This rod ties together the tops of two swinging uprights and is the pivot for a card-feeding arm. The uprights' inner faces are 122.6 mm apart. Each is 1.9 mm thick, with a 4.4 mm hole that is countersunk at 90 degrees to 6.35 mm on the inside. The arm's two ears have 6.6 mm holes and swing freely just inside the uprights. One end of the rod takes a plain 8-32 screw; the other takes an 8-32 shoulder screw that also carries a drive link. Those screws reach no more than 5.3 mm into the rod. It must sit central in both uprights without rattling, since any slop shows up in the feed. A jammed card loads it with about 14 N. For 12,000 machines a year.

Rod of 6.35 mm suits the ears' 6.6 mm holes with 0.25 mm clearance.

A screw in a 4.4 mm clearance hole wouldn't centre the rod, so its ends do. Each has a 45 degree cone, 0.65 mm long, that seats in the upright's countersink as the screw pulls up. The overall length is 122.6 + 2 × 0.65 = 123.9 mm. The countersinks are nearly 1 mm deep, so the rod's end faces never bottom and the cones always make contact.

Both ends are tapped 8-32 to a depth of 7.3 mm, 2 mm more than the longer screw uses. The ears bear close to the uprights, so 14 N hardly bends the rod, and the bar needs no hardening.

It is bright 11SMnPb30 bar, faced, coned, drilled and tapped on the lathe. Cone and thread are cut on one axis, which keeps the screw square to its seat. Nickel plating finishes the bearing surface.

CAD program (FreeCAD, mm):

```python
"""Rocker rod."""

from math import radians, tan
import FreeCAD as App
import Part
from FreeCAD import Vector

FRAME_W = 120
WALL_Y = FRAME_W / 2
ROD_D = 6.35
CHAMFER = 0.4
THREAD_D = 4.17
SHIM_T = 0.8
TAP_DEPTH, TAP_DRILL, TAP_DRILL_DEPTH = 7.3, 3.5, 10
DRILL_POINT = TAP_DRILL / 2 / tan(radians(118 / 2))
END_PLAY = 0.5
UPRIGHT_Y = WALL_Y + SHIM_T + END_PLAY
ROD_CONE = 0.65  # the top rod's coned ends centre it in countersinks of the uprights


def tapped_hole(end):
    """Half the section of a blind tapped hole in a rod's end at the height end."""
    points = [
        (0, end), (THREAD_D / 2 + CHAMFER / 2, end), (THREAD_D / 2, end - CHAMFER / 2), (THREAD_D / 2, end - TAP_DEPTH), (TAP_DRILL / 2, end - TAP_DEPTH),
        (TAP_DRILL / 2, end - TAP_DRILL_DEPTH), (0, end - TAP_DRILL_DEPTH - DRILL_POINT), (0, end),
    ]
    return Part.Face(Part.makePolygon([Vector(x, 0, z) for x, z in points]))


d = ROD_D
end = UPRIGHT_Y + ROD_CONE
edge = ROD_CONE

hole = tapped_hole(end).revolve(Vector(0, 0, 0), Vector(0, 0, 1), 360)
bar = Part.makeCylinder(d / 2, 2 * end, Vector(0, 0, -end))
bar = bar.makeChamfer(edge, [e for e in bar.Edges if isinstance(e.Curve, Part.Circle)])
bar = bar.cut(hole)
bar = bar.cut(hole.mirror(Vector(0, 0, 0), Vector(0, 0, 1)))

result = bar
Part.show(result)
```
